A fixed catch that holds the door of an indoor panel board shut.

- Datum: the pivot of the door's lock plate and that plate's front face, door shut; x toward the catch, y up, z toward the user.
- Lock plate: 12 mm wide, its tip at x = 30 when level. It rises into place from 50° below. Turned down, it reaches only x = 20.6.
- The catch sits on an upright lip of 1.5 mm soft steel sheet, inner face at x = 40.7, front edge at z = 9.9.
- Room: from z = −7.9, the sheet behind, to z = 12.1, the inside of the door.
- Before latching, the door stands 0.8 mm proud. The rising plate must draw it in against two foam pads of up to 2.4 N each.
- A 100 N pull on the door presses the plate forward on the catch, at worst on its free edge.
- 2,000 a year.

This catch must stop a plate under 100 N and also guide it in. It is 2 mm DC01, laser-cut and bent, which needs no press tool at 2,000 a year. It welds to the soft steel lip and is coated with it.

The free edge stands at x = 23. The level plate laps it by 7 mm, and the lowered plate clears it by 2.4.

A leg bent toward the door lies against the lip and ends flush with its front edge, where a weld can reach. With 100 N on the free edge, the 24 mm wide leg sees 100 × 16.7 / 16 mm³ = 104 MPa. In 1.5 mm sheet it would be 188 MPa, which can bend steel this soft.

Below the flat a ramp leans 15° toward the door. Its end stands 3.9 mm forward, so it catches a door 0.8 mm proud. Pushing up against 4.8 N of foam takes 4.8 × tan 15° = 1.3 N plus friction. The ramp is 12 mm wide and stops 2.7 mm short of the leg's bend, so the two bends don't meet.

The part in OpenSCAD (millimetres):

```openscad
// Keeper: the catch. Its origin is the middle of the flat's free edge,
// at x = 23, y = 8, z = 0 from the brief's datum; the axes point the same way.

$fn = 96;

T = 1.5;
BEND_R = 1;
D = 120;
SIDE_LIP_X = 198.5;
DOOR_AT = 143;
BUMPER_T = 3;
BUMPER_SQUEEZE = 0.8;
LATCH_X = 160;
CASE_BACK = -13.5;
PIVOT = [-3.7, 13];
PLATE_T = 2;
PLATE_PLAY = 0.2;
PIVOT_END = CASE_BACK - PLATE_T - PLATE_PLAY;
PLATE_BACK = PIVOT_END + PLATE_PLAY / 2;
TONGUE_L = 30;
KEEPER_L = 24;
KEEPER_T = 2;
KEEPER_LAP = 7;
// draws the door in as the lock plate rises
RAMP_W = 12;
RAMP_L = 15;
RAMP_ANGLE = 15;
KEEPER_X = LATCH_X + PIVOT[0] + TONGUE_L - KEEPER_LAP;
KEEPER_AT = DOOR_AT + PLATE_BACK + PLATE_T;

FRONT_LIP = DOOR_AT - T - BUMPER_T + BUMPER_SQUEEZE - D;
KEEPER_SIDE = SIDE_LIP_X - T - KEEPER_X - KEEPER_T / 2;
KEEPER_LINE = [
    [0, KEEPER_T / 2],
    [KEEPER_SIDE, KEEPER_T / 2],
    [KEEPER_SIDE, D + FRONT_LIP - KEEPER_AT]
];
RAMP_KNEE = [-KEEPER_L / 2 - BEND_R, KEEPER_T / 2];
RAMP_LINE = [
    [0, KEEPER_T / 2],
    RAMP_KNEE,
    RAMP_KNEE + RAMP_L * [-cos(RAMP_ANGLE), sin(RAMP_ANGLE)]
];

function heading(v) = atan2(v[1], v[0]);

// The section of a sheet that is bent once along a middle line of three points.
module folded(line, t = T, radius = BEND_R) {
    from = heading(line[1] - line[0]);
    turn = heading(line[2] - line[1]) - from;
    steps = ceil($fn * abs(turn) / 360);
    middle_r = radius + t / 2;

    // unit vector to the outside of the bend, square to a heading
    function outward(a) = sign(turn) * [sin(a), -cos(a)];

    centre = line[1] - middle_r / cos(turn / 2) * outward(from + turn / 2);

    // one skin of the sheet, at a distance from the middle line
    function skin(off) = [
        line[0] + off * outward(from),
        for (i = [0:steps]) centre + (middle_r + off) * outward(from + turn * i / steps),
        line[2] + off * outward(from + turn)
    ];

    inner = skin(-t / 2);
    polygon(concat(skin(t / 2), [for (i = [len(inner) - 1:-1:0]) inner[i]]));
}

module keeper() {
    union() {
        rotate([90, 0, 0])
            linear_extrude(KEEPER_L, center = true)
                folded(KEEPER_LINE, KEEPER_T);
        rotate([90, 0, 90])
            linear_extrude(RAMP_W)
                folded(RAMP_LINE, KEEPER_T);
    }
}

keeper();
```
